Needed: 200 a year of the long lower piece of a laser welding nozzle, which carries the copper tip.

Take the lower face of the brass ring above as datum. The ring is 27 mm across and has an M22 x 1 thread, free for 10 mm of spigot. The tip's shoulder, 20 mm across, sits 63 mm below the datum. The tip screws upward with an M18 x 1 male thread, 8 mm long.

The moving beam fills a radius of up to 6.3 mm all the way down. The head is tilted to reach into corners, so the lower end should be slim. Spatter and heat come from below. In a collision the tip's end, 87 mm below the datum, takes 100 N from the side.

All of it is round, so it is turned from bar. 6061-T6 keeps the weight at the nozzle's end low and leads heat up from the tip.

The bore is 17 mm, which leaves 2.2 mm round the beam at its widest. Outside it is 25 mm for the first 33 mm, then tapers to 21 mm, just over the tip's shoulder, to reach into corners.

At the lower end an M18 x 1 thread, 10 mm deep, takes the tip's 8 mm with room to spare, so the shoulder closes first. The wall there is 1.5 mm.

The weakest place is the relief behind the upper spigot's thread, 20.4 mm outside. A collision gives 100 x 87 = 8,700 N·mm there, and the section modulus is 430 mm³: 20 MPa. That is far below the alloy's yield.

The model, in build123d:

```python
"""Nozzle cone."""

from build123d import *

NOZZLE_LS = (29, 26, 63, 24)
RING_THREAD = 22
TIP_THREAD = 18


def turned(profile):
    """Revolves (radius, z) points about z."""
    with BuildSketch(Plane.XZ) as section:
        with BuildLine():
            Polyline(*profile, close=True)
        make_face()
    revolve(section.sketch, Axis.Z)


def male(d, z, length, way=1):
    """Profile points of an M d x 1 spigot from its shoulder at z: relief, thread and lead-in."""
    return [(d / 2 - 0.8, z), (d / 2 - 0.8, z + 2 * way), (d / 2, z + 2 * way), (d / 2, z + way * (length - 0.7)), (d / 2 - 0.7, z + way * length)]


CONE_BORE = TIP_THREAD - 1
NOZZLE_CONE = [(CONE_BORE / 2, 10), *male(RING_THREAD, 0, 10)[::-1], (12.5, 0), (12.5, 30 - NOZZLE_LS[2]), (10.5, -NOZZLE_LS[2]), (TIP_THREAD / 2, -NOZZLE_LS[2]),
               (TIP_THREAD / 2, 10 - NOZZLE_LS[2]), (CONE_BORE / 2, 10 - NOZZLE_LS[2])]

with BuildPart() as piece:
    turned(NOZZLE_CONE)

result = piece.part
```
